Inside a robot's hollow turning spindle stands a slip ring. Its rotor must turn with the spindle, but its thin wires may not do the pulling. Please design the link between the two.

Datum is the lower edge of a 45° step in the spindle's bore, facing down. Below it the bore is 14 mm, above it 12 mm. The rotor is a 5 mm plastic pin that comes up from below and ends level with the step; its wires go on upward from there. The slip ring's fixed housing ends 6 mm below the step and must not be touched. The two axes can lie 0.2 mm apart, and the rotor's small bearings shouldn't feel it. The only torque is the slip ring's own light friction. The link goes into the spindle first, and the rotor is pushed into it blind. 500 a year.

A rigid collar would force the rotor's bearings to follow any offset between the axes, so the link is soft: a ring 5 mm long, cast in polyurethane of Shore A 20.

It is 14.2 mm outside for the 14 mm bore and 4.4 mm inside for the 5 mm rotor. The squeeze, 0.2 mm in the spindle and 0.6 mm on the rotor, is to carry the slip ring's friction, with no screw or glue.

Common polyurethane tube, sawn to length, would be too stiff for the offset. It has a modulus of about 20 MPa, and with a 4.8 mm bore its wall is 4.7 mm thick. Over the 5 x 5 mm that the rotor presses on, 0.2 mm would take at least 20 x 25 x 0.2 / 4.7 = 21 N, and the rotor's small bearings would carry it.

The cast rubber has about 0.7 MPa, which cuts the force nearly thirtyfold. Silicone comes as soft, but its vapour can foul the slip ring's contacts. So soft a rubber needs the tighter 4.4 mm bore to keep a grip on the rotor. How much of the offset the rotor's bearings still feel is to be tested, and so is the softer grip.

At its lower end the bore opens in a 45° lead-in 6 mm wide. The rotor, 5 mm across and up to 0.2 mm off centre, reaches 2.7 mm from the axis and would catch on a square edge; the lead-in reaches 3 mm. The sleeve must go into the spindle with this end down.

Pushed up against the step, it can't move on when the rotor is pressed in. The rotor is wetted with alcohol first, so that it slides and doesn't drag the soft bore along. Rubber keeps its volume, so the squeeze makes the sleeve about 0.3 mm longer: 711 mm³ in a gap of 134 mm² takes 5.3 mm. Even if all of that goes downward, its lower end stays about 0.7 mm clear of the fixed housing. The wires leave the rotor's end straight into the 12 mm bore above.

CAD program (build123d, mm):

```python
"""Rotor sleeve. z = 0 is its lower end; the step in the spindle's bore lies at z = 5."""

from build123d import *

sleeve_d = 14.2
sleeve_h = 5
sleeve_bore = 4.4  # tight on the 5 mm rotor, since the rubber is so soft
lead_in_d = 6  # the rotor comes from below, up to 0.2 mm off centre


def boss(d, start, end, spots=((0, 0),), on=Plane.XY, mode=Mode.ADD):
    with BuildSketch(on.offset(start)) as sketch:
        with Locations(*spots):
            Circle(d / 2)
    extrude(sketch.sketch, amount=end - start, dir=on.z_dir, mode=mode)


def hole(d, start, end, spots=((0, 0),), on=Plane.XY):
    boss(d, start, end, spots, on, Mode.SUBTRACT)


# A soft coupling: the spindle turns the slip ring's rotor by it, so that no lead carries torque. Cast polyurethane, Shore A 20
with BuildPart() as part:
    boss(sleeve_d, 0, sleeve_h)
    hole(sleeve_bore, 0, sleeve_h)
    # The lead-in at the lower end
    chamfer(part.faces().sort_by(Axis.Z)[0].inner_wires()[0].edges(), (lead_in_d - sleeve_bore) / 2)

result = part.part
```
